We need the middle gear of a small toy drive. It turns freely on a fixed 1.5 mm steel pin and steps the speed down 3:1 from the shaft before it and 10:3 to the shaft after it. All teeth are module 0.5, 20°.

Levels are in mm along the pin from the drive's inboard face. The driving pinion has 10 teeth with a profile shift of +0.3, lies 9.95 mm away and spans 4.1 to 7.1. Its own larger wheel ends at 4.1. The driven wheel has 30 teeth with a shift of -0.3, lies 9.7 mm away and spans 7.5 to 9.4. Fixed bosses limit our gear at 4.65 and 9.95.

It runs at about 730 rpm, greased, in a closed case. When a child shoves the toy, 45 N·mm arrives at the driven wheel. Two go in each toy, so 40,000 a year.

Two steps on one pin ask for a wheel and a pinion in one piece. Acetal runs on steel with little wear, and moulding gives both sets of teeth and the bore together.

The ratios and distances lead to 30 teeth on the wheel and 9 on the pinion. Nine teeth are few and would be weak at the root, so the pinion is shifted by +0.3 and the wheel by -0.3, opposite to their mates. Each tooth is 0.05 mm thinner than nominal, for backlash.

The wheel spans 4.8 to 6.8, 0.7 mm clear of the wheels on either side. The pinion runs on to 9.8, past both faces of the driven wheel, so end play never narrows the mesh. There is 0.15 mm of play at each end.

The shove gives 45 / 7.5 = 6 N on the pinion's tooth, or 6 / (1.9 x 0.5 x 0.3) = 21 MPa, about a third of acetal's strength. The bore is 1.6 mm, with a lead-in for the pin.

The model, in build123d:

```python
"""Second gear."""

import functools
import math
from build123d import *

LEAD_IN = 0.3
MODULE = 0.5
SHIFT = 0.3
TOOTH_THINNING = 0.05
STAGES = ((10, 30, 0), (10, 30, 63), (9, 30, 131), (10, 40, 90))  # pinion, wheel, bearing of the pinion from the wheel
GEAR_LEVELS = ((2.1, 4.1, 7.1), (4.8, 6.8, 9.8), (7.5, 9.4, 13.6))  # foot of the wheel, its top, top of the pinion
PIN_D = 1.5
GEAR_PLAY = 0.1


def tan(degrees):
    return math.tan(math.radians(degrees))


def toward(degrees, length=1):
    return length * math.cos(math.radians(degrees)), length * math.sin(math.radians(degrees))


class LeadIn(BasePartObject):
    """The chamfer at the mouth of a bore of diameter d, which lies at the level mouth and runs up (1) or down (-1) from there."""

    def __init__(self, d, mouth, way, mode=Mode.SUBTRACT):
        super().__init__(Solid.make_cone(d / 2 + LEAD_IN, d / 2 - 0.1, LEAD_IN + 0.1, Plane((0, 0, mouth), z_dir=(0, 0, way))), mode=mode)


def gear_outline(teeth, shift):
    """An involute spur gear of 20 degrees, with a tooth on its X axis."""
    pitch = MODULE * teeth / 2
    base, root, tip = toward(20, pitch)[0], pitch + MODULE * (shift - 1.25), pitch + MODULE * (shift + 1)
    thick = MODULE * (math.pi / 2 + 2 * shift * tan(20)) - TOOTH_THINNING

    def flank(r, side, turn):
        pressure = math.acos(min(base / r, 1))
        half = thick / (2 * pitch) + tan(20) - math.radians(20) - math.tan(pressure) + pressure
        return toward(turn + side * math.degrees(half), r)

    start, edges = max(base, root), []
    radii = (start, (start + tip) / 2, tip)
    for k in range(teeth):
        turn, following = 360 * k / teeth, 360 * (k + 1) / teeth
        edges += [Edge.make_three_point_arc(*[flank(r, side, turn) for r in radii]) for side in (-1, 1)]
        edges += [Edge.make_line(flank(tip, -1, turn), flank(tip, 1, turn)), Edge.make_line(flank(root, 1, turn), flank(root, -1, following))]
        edges += [Edge.make_line(flank(root, side, turn), flank(start, side, turn)) for side in (-1, 1) if start > root + 0.01]
    return Face(Wire(edges))


def compound_gear(stage):
    """The wheel of one stage with the pinion of the next; z = 0 is the wheel's lower face."""
    foot, middle, top = GEAR_LEVELS[stage]
    with BuildPart() as part:
        with BuildSketch():
            add(gear_outline(STAGES[stage][1], -SHIFT))
        extrude(amount=middle - foot)
        with BuildSketch(Plane.XY.offset(middle - foot)):
            add(gear_outline(STAGES[stage + 1][0], SHIFT))
        extrude(amount=top - middle)
        Hole((PIN_D + GEAR_PLAY) / 2)
        LeadIn(PIN_D + GEAR_PLAY, 0, 1)
    return part.part


@functools.cache
def make_second_gear():
    return compound_gear(1)


result = make_second_gear()
```
